This housing section carries a small servo's gear train, motor and sensor. Heights count from the servo's underside, x from mid-case.

- Covers meet it at 6.1 and 26.9 (40 x 19.8 mm at the latter); it passes a 41 x 20.5 opening.
- Four 2 mm screws pass at x ±17.8, y ±7.8.
- x -10.2: motor, 17 mm can, face at 19.8, 5 mm bush, 3.5 mm pinion up to 24.3. Above it a 2 mm pin from 25.7; its gear rests at 28.4, with a 7.8 mm hollow below.
- x -1: 2 mm pin from 20.2; gear rests at 22.9, its 16.1 mm wheel at 23.1 meshing with the pinion.
- x 10: bearing 9 x 4 from 18.6; 17.1 mm wheel from 26.0; potentiometer 11 mm square, 9.3 to 14.8, 6 mm bush; a 2 x 5 mm screw from below at x 2.55 clamps its edge.
- Control board, 16.4 mm wide, x -1.2 to 17: its upper face seats at 5.2.
- The lead's rubber boot sits in a 5.6 mm notch in the lower cover's +x end; this part closes the notch at 5.5.
- Both covers have rebates for locating lips, 0.8 mm deep and 0.6 mm in from the outside.
- The wheel's 2 mm pin, radius 5.6, tip 23.2, must stop at ±98 degrees under 211 N.
- Centres within 0.04 mm.
- 100,000 yearly.

Every centre has to hold 0.04 mm, so all the lower seats belong in one piece. At 100,000 a year that is an injection moulding, in 30 % glass-filled nylon for stiffness.

A 1.2 mm deck at 22.7 divides it. The motor and the upper pin share an axis, so a hood rises from the deck over the pinion and carries the pin 2.7 mm deep. It is open toward the 16.1 mm wheel. The mould's core reaches up through the motor's bush seat to form the inside of the hood, so no slide is needed.

The bearing is sunk in a boss, and a sleeve below it takes the potentiometer's bush on the same axis. Ribs key the square body. A half ring and the case walls surround the motor. Two blocks on the deck stop the circling pin, with hollow ends that fit round it and spread the 211 N. Side walls are mostly 1.5 mm, and 0.5 degrees of draft brings the outside to 40.4 x 20.2 mm, inside the opening.

CAD program (build123d, mm):

```python
"""Middle case."""

import math
from collections import namedtuple
from build123d import *

CASE_L, CASE_W, CASE_R = 40, 19.8, 1  # at the upper seam; the draft widens it toward the lower one
DRAFT, STEEP_DRAFT, SHUT_OFF = 0.5, 2, 3
WALL = 1.2
SIDE_WALL = 1.5
SEAM_LOW, SEAM_HIGH = 6.1, 26.9
LIP_H = 0.6
LIP_INSET = 0.65
LIP_PLAY = 0.05
LIP_L, LIP_W, LIP_GAP = 30, 10.6, 6  # their lengths along the sides and the ends; their gaps beside the output wheel
LEAD_IN = 0.3
INSIDE_R, SLIP = 0.25, 0.05  # inside corners; room round a bought part in its pocket
SCREW_X, SCREW_Y = 17.8, 7.8
SCREW_HOLE_D, PILOT_D, PILOT_SPARE, CORNER_R = 2.2, 1.7, 0.6, 2.1
Gear = namedtuple("Gear", "module teeth shift backlash z face")
WHEEL_1 = Gear(0.3, 52, -0.23, 0.06, 23.1, 1)
PINION_2 = Gear(0.4, 10, 0.4, 0.01, 30.6, 2.7)
WHEEL_3 = Gear(0.4, 36, -0.4, 0.03, 31.1, 2)
PINION_3 = Gear(0.5, 11, 0.4, 0.02, 26.2, 4.9)
OUTPUT_WHEEL = Gear(0.5, 33, -0.4, 0.01, 26, 4.7)
OUTPUT_X = 10
CENTRE_X = OUTPUT_X - OUTPUT_WHEEL.module * (OUTPUT_WHEEL.teeth + PINION_3.teeth) / 2
MOTOR_X = CENTRE_X - WHEEL_3.module * (WHEEL_3.teeth + PINION_2.teeth) / 2  # the shifts of the first two meshes suit this distance
Pin = namedtuple("Pin", "x z length")
PIN_D, CENTRE_PIN, END_PIN = 2, Pin(CENTRE_X, 20.2, 16), Pin(MOTOR_X, 25.7, 10)
PIN_SEAT_D = PIN_D - 0.02
SPIGOT_PROUD = 0.2
BREAK = 0.1
HUB_2_WEB = 2
SPIGOT_1_END = WHEEL_1.z - SPIGOT_PROUD
SPIGOT_2_END = PINION_2.z - HUB_2_WEB - SPIGOT_PROUD
Bearing = namedtuple("Bearing", "bore outside width z")
LOWER_BEARING = Bearing(4, 9, 4, 18.6)  # 684ZZ, sunk in the deck
LOWER_SEAT_D = LOWER_BEARING.outside - 0.03
STOP_PIN_D = 2
STOP_PIN_R = 5.6
STOP_ANGLE = 98
RIB_W = 1
PIN_BOSS_D = 4.4
DECK_Z, GEAR_GAP = 22.7, 0.3  # the deck; room round the wheels' tips
HOOD_D, HOOD_ROOF = 7.2, 24.7  # covers the motor pinion and carries the end pin
WHEEL_1_SHIFT = 1.2  # the first wheel drops in this far from its place, then slides under the hood
STOP_X0, STOP_X1, STOP_Y, STOP_Z = 5.2, 8.7, 4.9, 25.5  # the two stop blocks
CRADLE_H, POT_RIB_PITCH, POT_RIB_H, POT_RIB_PLAY = 9, 6, 3, 0.02
MOTOR_D = 17
MOTOR_FACE = 19.8
MOTOR_BUSH_D = 5
GLUE_GAP = 0.15
MOTOR_SEAT_D = MOTOR_BUSH_D + 0.02
POT_W = 11
POT_H = 5.5
POT_TOP = 14.8
POT_BUSH_D = 6
POT_SCREW_L = 5
POT_BOSS_W = 3.8
POT_PINCH = 0.25  # the boss is this much shorter than the potentiometer, so that the screw clamps it
POT_SCREW_X = OUTPUT_X - (POT_W + POT_BOSS_W) / 2 - SLIP
BOARD_TOP = 5.2
BOARD_REST_XS, BOARD_REST_Y = (0.2, OUTPUT_X + POT_RIB_PITCH / 2), 7.4
NECK_W = 5.6
BASE = Align.CENTER, Align.CENTER, Align.MIN
HANG = Align.CENTER, Align.CENTER, Align.MAX
CORNERS = [(x * SCREW_X, y * SCREW_Y) for x in (1, -1) for y in (1, -1)]


def lean(height, angle=DRAFT):
    return height * math.tan(math.radians(angle))


def level(z, down=False):
    """A sketch plane at that height, facing up or down."""
    return Plane((0, 0, z), x_dir=(1, 0, 0), z_dir=(0, 0, -1 if down else 1))


def swell(z):
    """How far the drafted outside stands beyond its size at the upper seam."""
    return lean(SEAM_HIGH - SEAM_LOW - abs(z - SEAM_LOW))


def plan(z, inset=0, down=False):
    """The case's outline at that height."""
    grow = 2 * (swell(z) - inset)
    with BuildSketch(level(z, down)) as outline:
        RectangleRounded(CASE_L + grow, CASE_W + grow, max(CASE_R - inset, 0.5))
    return outline.sketch


def room_plan(z, wall, down=False):
    """The inside of the case between its four screw posts."""
    grow = 2 * (swell(z) - wall)
    with BuildSketch(level(z, down)) as room:
        Rectangle(CASE_L + grow, CASE_W + grow)
        with GridLocations(2 * (SCREW_X + CORNER_R), 2 * (SCREW_Y + CORNER_R), 2, 2):
            RectangleRounded(4 * CORNER_R, 4 * CORNER_R, CORNER_R, mode=Mode.SUBTRACT)
        fillet(room.vertices().group_by(lambda v: round(abs(v.X), 2))[-1] + room.vertices().group_by(lambda v: round(abs(v.Y), 2))[-1], 2 * INSIDE_R)
    return room.sketch


def lip_plan(z, play=0, down=False):
    """A cross whose four ends are the lips, or with play their rebates."""
    grow = 2 * (swell(z) - LIP_INSET + play)
    with BuildSketch(level(z, down)) as cross:
        Rectangle(LIP_L + 4 * play, CASE_W + grow)
        Rectangle(CASE_L + grow, LIP_W + 4 * play)
    return cross.sketch


def drafted(sketch, height, angle=DRAFT):
    """The sketch extruded the way it faces, with its sides leaning in."""
    prisms = []
    for face in sketch.faces():
        prism = Solid.extrude(face, face.normal_at() * height)
        sides = [side for side in prism.faces() if abs(side.normal_at().Z) < 0.5]
        prisms.append(prism.draft(sides, Plane(face), angle))
    return prisms


def pocket(sketch, depth):
    """A drafted pocket whose floor is blended into its walls."""
    prism = drafted(sketch, depth)[0]
    return prism.fillet(INSIDE_R, prism.edges().group_by(Axis((0, 0, 0), sketch.face().normal_at()))[-1])


def peg(d, z0, z1, angle=DRAFT):
    """A drafted round of diameter d at z0 that narrows toward z1."""
    far = d / 2 - lean(abs(z1 - z0), angle)
    return Solid.make_cone(d / 2, far, abs(z1 - z0), level(z0, z1 < z0))


def mouth(d, z, down=False, size=LEAD_IN):
    """The lead-in of a hole that starts at z."""
    return Solid.make_cone(d / 2 + size, d / 2 - 0.1, size + 0.1, level(z, down))


def tip_r(gear):
    return gear.module * (gear.teeth / 2 + 1 + gear.shift)


def pinion_room():
    """The motor's seat runs on under the hood, and opens there toward the first wheel."""
    with BuildPart() as room:
        with Locations((MOTOR_X, 0)):
            add(peg(MOTOR_SEAT_D, DECK_Z, HOOD_ROOF, SHUT_OFF))
    return room.part


def middle_case_outside():
    wheel_1_room, output_room = 2 * (tip_r(WHEEL_1) + GEAR_GAP), 2 * (tip_r(OUTPUT_WHEEL) + GEAR_GAP)
    with BuildPart() as case:
        add(drafted(plan(SEAM_LOW), SEAM_HIGH - SEAM_LOW))
        # upper lips, the gear deck and the room for the output wheel
        add(drafted(lip_plan(SEAM_HIGH), LIP_H, STEEP_DRAFT))
        add(pocket(room_plan(SEAM_HIGH + LIP_H, SIDE_WALL, down=True), SEAM_HIGH + LIP_H - DECK_Z), mode=Mode.SUBTRACT)
        with Locations((OUTPUT_X, 0, SEAM_HIGH)):
            Box(LIP_GAP, CASE_W, LIP_H, align=BASE, mode=Mode.SUBTRACT)
            Box(CASE_W, LIP_GAP, LIP_H, align=BASE, mode=Mode.SUBTRACT)
        with Locations((OUTPUT_X, 0)):
            add(peg(output_room, SEAM_HIGH, STOP_Z), mode=Mode.SUBTRACT)
        # two blocks whose hollow ends stop the output's pin
        with BuildPart():
            with BuildSketch(level(DECK_Z), mode=Mode.PRIVATE) as blocks:
                with Locations(((STOP_X0 + STOP_X1) / 2, 0)):
                    Rectangle(STOP_X1 - STOP_X0, CASE_W - WALL)
                    Rectangle(STOP_X1 - STOP_X0, 2 * STOP_Y, mode=Mode.SUBTRACT)
                with Locations((CENTRE_X + WHEEL_1_SHIFT, 0)):
                    Circle(tip_r(WHEEL_1) + BREAK, mode=Mode.SUBTRACT)
            add(drafted(blocks.sketch, STOP_Z - DECK_Z))
            with Locations((OUTPUT_X, 0)):
                with PolarLocations(STOP_PIN_R, 2, -STOP_ANGLE, 2 * STOP_ANGLE, endpoint=True):
                    add(peg(STOP_PIN_D + 2 * SLIP, STOP_Z, DECK_Z), mode=Mode.SUBTRACT)
        # hood, clear of the first wheel, with the end pin's boss on its roof; thrust boss of the first gear
        with BuildPart():
            with Locations((MOTOR_X, 0)):
                add(peg(HOOD_D, DECK_Z, SPIGOT_2_END, STEEP_DRAFT))
            with Locations((CENTRE_X, 0)):
                add(peg(wheel_1_room + 2 * lean(SPIGOT_2_END - DECK_Z), SPIGOT_2_END, DECK_Z), mode=Mode.SUBTRACT)
        for x, z0, z1 in (MOTOR_X, HOOD_ROOF, SPIGOT_2_END), (CENTRE_X, DECK_Z, SPIGOT_1_END):
            with Locations((x, 0)):
                add(peg(PIN_BOSS_D, z0, z1))
        # seats of the two pins and of the lower bearing
        for pin, z in (CENTRE_PIN, SPIGOT_1_END), (END_PIN, SPIGOT_2_END):
            with Locations((pin.x, 0, pin.z)):
                add(dowel(PIN_SEAT_D, pin.length), mode=Mode.SUBTRACT)
            with Locations((pin.x, 0)):
                add(mouth(PIN_D, z, down=True, size=BREAK), mode=Mode.SUBTRACT)
        with Locations((OUTPUT_X, 0, LOWER_BEARING.z)):
            Cylinder(LOWER_SEAT_D / 2, DECK_Z - LOWER_BEARING.z, align=BASE, mode=Mode.SUBTRACT)
        with Locations((OUTPUT_X, 0)):
            add(mouth(LOWER_SEAT_D, DECK_Z, down=True), mode=Mode.SUBTRACT)
        # coring of the potentiometer's screw boss
        with Locations((POT_SCREW_X, 0)):
            add(peg(PILOT_D, DECK_Z, POT_TOP + WALL), mode=Mode.SUBTRACT)
    return case.part


def wall_ribs(xs, y, z, length):
    """Ribs that hang from z along both side walls, at each of xs, and reach in as far as y."""
    width = RIB_W + lean(length)
    with BuildSketch(level(z, down=True)) as ribs:
        with Locations(*((x, 0) for x in xs)):
            Rectangle(width, CASE_W - WALL)
            Rectangle(width, 2 * (y - lean(length)), mode=Mode.SUBTRACT)
    return drafted(ribs.sketch, length)


def dowel(d, length):
    with BuildPart() as pin:
        Cylinder(d / 2, length, align=BASE)
        chamfer(pin.edges().filter_by(GeomType.CIRCLE), d / 10)
    return pin.part


lip_z, roof, pot_back = SEAM_LOW - LIP_H, DECK_Z - WALL, POT_TOP - POT_H
pot_ribs = OUTPUT_X - POT_RIB_PITCH / 2, OUTPUT_X + POT_RIB_PITCH / 2
with BuildPart() as case:
    add(middle_case_outside())
    # lower lips, and the tongue that holds the boot down
    add(drafted(lip_plan(SEAM_LOW, down=True), LIP_H, STEEP_DRAFT))
    with Locations((CASE_L / 2 + swell(SEAM_LOW), 0, SEAM_LOW)):
        Box(SIDE_WALL, NECK_W - 2 * LIP_PLAY, LIP_H, align=(Align.MAX, Align.CENTER, Align.MAX))
    # the room under the deck, with all that hangs into it
    with BuildPart(mode=Mode.SUBTRACT):
        add(pocket(room_plan(lip_z, SIDE_WALL), roof - lip_z))
        # motor cradle, a half ring on the board's side; the pad for the motor's face, and the boss of the centre pin
        with Locations((MOTOR_X, 0)):
            add(peg(MOTOR_D + 2 * WALL, roof, roof - CRADLE_H).split(Plane.YZ), mode=Mode.SUBTRACT)
            add(peg(MOTOR_D + GLUE_GAP + 2 * lean(roof - lip_z), lip_z, roof))
            add(peg(MOTOR_SEAT_D + 2 * SIDE_WALL, roof, MOTOR_FACE), mode=Mode.SUBTRACT)
        with Locations((CENTRE_X, 0)):
            add(peg(PIN_BOSS_D, roof, MOTOR_FACE), mode=Mode.SUBTRACT)
        # boss of the lower bearing, and under it the sleeve for the potentiometer's bush
        with Locations((OUTPUT_X, 0)):
            add(peg(LOWER_BEARING.outside + 2 * WALL, roof, LOWER_BEARING.z - WALL), mode=Mode.SUBTRACT)
            add(peg(POT_BUSH_D + 2 * WALL, LOWER_BEARING.z - WALL, POT_TOP), mode=Mode.SUBTRACT)
        # four ribs brace that boss and key the potentiometer
        add(wall_ribs(pot_ribs, POT_BUSH_D / 3, roof, roof - POT_TOP), mode=Mode.SUBTRACT)
        add(wall_ribs(pot_ribs, POT_W / 2 + POT_RIB_PLAY + lean(POT_RIB_H), POT_TOP, POT_RIB_H), mode=Mode.SUBTRACT)
        # the potentiometer's screw boss, and a web that backs the edge which the screw clamps
        with BuildSketch(level(roof, down=True), mode=Mode.PRIVATE) as boss:
            with Locations((POT_SCREW_X, 0)):
                RectangleRounded(POT_BOSS_W, POT_BOSS_W, POT_BOSS_W / 3)
        add(drafted(boss.sketch, roof - pot_back - POT_PINCH), mode=Mode.SUBTRACT)
        with BuildSketch(level(roof, down=True), mode=Mode.PRIVATE) as web:
            with Locations((POT_SCREW_X, 0)):
                Rectangle(OUTPUT_X - POT_SCREW_X, WALL, align=(Align.MIN, Align.CENTER))
        add(drafted(web.sketch, roof - POT_TOP), mode=Mode.SUBTRACT)
    # four ribs on which the board seats
    add(wall_ribs(BOARD_REST_XS, BOARD_REST_Y, roof, roof - lip_z))
    with Locations(*((x, 0, lip_z) for x in BOARD_REST_XS)):
        with GridLocations(0, 2 * BOARD_REST_Y + RIB_W, 1, 2):
            Cylinder(0.4 * RIB_W, lip_z - BOARD_TOP, align=HANG)
    # seats of the motor's bush and of the potentiometer's, and the pilot hole of its screw
    for x, d, z0, z1 in (MOTOR_X, MOTOR_SEAT_D, MOTOR_FACE, DECK_Z), (OUTPUT_X, POT_BUSH_D + SLIP, POT_TOP, LOWER_BEARING.z):
        with Locations((x, 0, z0)):
            Cylinder(d / 2, z1 - z0, align=BASE, mode=Mode.SUBTRACT)
        with Locations((x, 0)):
            add(mouth(d, z0), mode=Mode.SUBTRACT)
    add(pinion_room(), mode=Mode.SUBTRACT)
    with Locations((POT_SCREW_X, 0)):
        add(peg(PILOT_D, pot_back, pot_back + POT_SCREW_L + PILOT_SPARE), mode=Mode.SUBTRACT)
    # holes of the case screws
    with Locations(*CORNERS):
        add(peg(SCREW_HOLE_D + 2 * lean(SEAM_HIGH - SEAM_LOW), SEAM_LOW, SEAM_HIGH), mode=Mode.SUBTRACT)

result = case.part
```
